This part carries a robot car's wheel and takes the last drive in its gearbox. Along the wheel axis, from the housing's joint, the housing offers a 7.2 mm bearing from 8.2 to 11.7. Standard wheels need a 5.4 mm shaft, 3.7 over two flats and 8.5 long, starting at 12.3, and some use a central screw. A 3 × 20 mm steel spindle, knurled over 4.5 mm, must be held in line and reach back to −9.3, where the housing supports it. An acetal pinion with 10 teeth (module 0.6, 25°, shift +0.2), 12 mm away, spans 4.95 to 7.9 and drives at 3:1; the wheel beside that pinion ends at 4.95. Another gear turns loose on the spindle; its 5.6 mm hub ends at 5.5 and may bear on this part's underside. The road wheel's middle is at 21.3 and takes 27 N square to the axis. Stall torque is 0.08 N m. Make 10,000 a year.

Gear, journal and wheel shaft in one PA6 moulding avoid a torque joint between them. Nylon also suits the acetal pinion.

The gear has 30 teeth, 2.25 mm wide. At stall they carry 80 / 9 = 8.9 N, or about 18 MPa at the roots. The gear starts at 5.65, which is 0.7 mm above the neighbouring wheel. A 9.6 mm collar takes thrust against the housing, and a 7 mm journal runs in its bearing with 0.2 mm of play.

The flatted shaft is weakest where it meets the journal: 27 N × 9 mm / 10.4 mm³ = 23 MPa. So the 1.8 mm pilot for a wheel screw stops 2 mm short of that root. From the other end, a 5 mm deep bore grips the spindle's knurl, with 2 mm of nylon round it inside the journal. The two bores are formed by one core pin from each end. The gate lies in a dimple on the gear's underside.

The model, in CadQuery:

```python
"""Output shaft. Last gear, thrust collar, journal and double-flat shaft in one moulding. The spindle pressed into it runs in the inner case half."""

import math
import cadquery as cq

CORE_DRAFT = 0.55
CASE_HALF = 9.4
CASE_WALL = 1.2
CASE_ROOM = CASE_HALF - CASE_WALL
AXLE_D = 3
AXLE_L = 20
THRUST = 0.1
LEAD_IN = 0.3
AXLE_TOP = AXLE_L + THRUST - CASE_HALF
PIN_PRESS = 0.015
LAST_MODULE, LAST_PRESSURE = 0.6, 25  # the last mesh has stouter teeth: 18 MPa at the wheel's roots when it stalls
DEDENDUM, ROOT_ROUND, THINNING = 1.35, 0.35, 0.07  # the first two in modules
Z_OUTPUT = 30
TEETH = (LAST_MODULE, LAST_PRESSURE, -0.2, 1.05)  # module, pressure angle, shift, addendum; long teeth stay in mesh with the bores' play
SECOND_LEVELS = (3.45, 4.95, 7.9)
OUTPUT_LEVELS = (5.65, SECOND_LEVELS[2])  # 0.7 over the second gear's wheel, of which float and tilt can take 0.4
THRUST_TOP = CASE_ROOM - THRUST
DIMPLE_D, DIMPLE_DEPTH, GATE_D, GATE_STUB = 3.2, 0.4, 1.8, 0.3  # each gear's gate is sunk, so that its stub stays under the face
GATE_AT = 6  # from the axis, clear of thrust faces and teeth
JOURNAL_D = 7
JOURNAL_END = 12.3
BEARING_D = 9.6
SHAFT_D, SHAFT_FLATS, SHAFT_L, SHAFT_PILOT = 5.4, 3.7, 8.5, 1.8  # BO double-flat shaft


def polar(radius, degrees):
    return radius * math.cos(math.radians(degrees)), radius * math.sin(math.radians(degrees))


def level(z):
    return cq.Workplane("XY", origin=(0, 0, z))


def flatted(diameter, flats, z):
    """A circle with two flats, which face along y."""
    r, y = diameter / 2, flats / 2
    x = math.sqrt(r**2 - y**2)
    return (
        level(z)
        .moveTo(-x, -y)
        .lineTo(x, -y)
        .threePointArc((r, 0), (x, y))
        .lineTo(-x, y)
        .threePointArc((-r, 0), (-x, -y))
        .close()
    )


def gear_outline(teeth, z):
    """Involute teeth with round roots at level z, the first one on +x."""
    module, degrees, shift, addendum = TEETH
    pressure, pitch = math.radians(degrees), module * teeth / 2
    base, root = pitch * math.cos(pressure), pitch - module * (DEDENDUM - shift)
    tip = pitch + module * (addendum + shift)
    thick = module * (math.pi / 2 + 2 * shift * math.tan(pressure)) - THINNING

    def involute(a):
        return math.tan(a) - a

    def half(r):
        return math.degrees(thick / (2 * pitch) + involute(pressure) - involute(math.acos(base / r)))

    heel = root + ROOT_ROUND * module
    middle, step = (heel + tip) / 2, 360 / teeth
    outline = level(z).moveTo(*polar(heel, -half(heel)))
    for k in range(teeth):
        a = k * step
        outline = (
            outline
            .threePointArc(polar(middle, a - half(middle)), polar(tip, a - half(tip)))
            .lineTo(*polar(tip, a + half(tip)))
            .threePointArc(polar(middle, a + half(middle)), polar(heel, a + half(heel)))
            .threePointArc(polar(root, a + step / 2), polar(heel, a + step - half(heel)))
        )
    return outline.close()


low, high = OUTPUT_LEVELS
collar, end = THRUST_TOP, JOURNAL_END + SHAFT_L

gear = gear_outline(Z_OUTPUT, low).extrude(high - low)
journal = (
    cq.Workplane("XZ")
    .polyline([
        (0, high),
        (BEARING_D / 2, high),
        (BEARING_D / 2, collar),
        (JOURNAL_D / 2, collar),
        (JOURNAL_D / 2, JOURNAL_END - LEAD_IN),
        (JOURNAL_D / 2 - LEAD_IN, JOURNAL_END),
        (0, JOURNAL_END),
    ])
    .close()
    .revolve(360, (0, 0, 0), (0, 1, 0))
)
drive = (
    flatted(SHAFT_D, SHAFT_FLATS, JOURNAL_END)
    .extrude(SHAFT_L, taper=CORE_DRAFT)
    .faces(">Z")
    .edges()
    .chamfer(LEAD_IN)
)

# bore for the spindle, with a chamfered mouth
bore_r = (AXLE_D - PIN_PRESS) / 2
bore = (
    cq.Workplane("XZ")
    .polyline([
        (0, low),
        (bore_r + LEAD_IN, low),
        (bore_r, low + LEAD_IN),
        (bore_r, AXLE_TOP),
        (0, AXLE_TOP),
    ])
    .close()
    .revolve(360, (0, 0, 0), (0, 1, 0))
)

# the hollow round the gate's stub in the gear's underside
dimple = (
    cq.Workplane("XZ", origin=(GATE_AT, 0, low))
    .polyline([
        (0, 0),
        (DIMPLE_D / 2, 0),
        (DIMPLE_D / 2 - DIMPLE_DEPTH / 2, DIMPLE_DEPTH),
        (GATE_D / 2, DIMPLE_DEPTH),
        (GATE_D / 2, DIMPLE_DEPTH - GATE_STUB),
        (0, DIMPLE_DEPTH - GATE_STUB),
    ])
    .close()
    .revolve(360, (0, 0, 0), (0, 1, 0))
)

# pilot for an optional wheel screw
pilot = level(end).circle(SHAFT_PILOT / 2).extrude(-(SHAFT_L - 2))

result = gear.union(journal).union(drive).cut(bore).cut(dimple).cut(pilot)
```
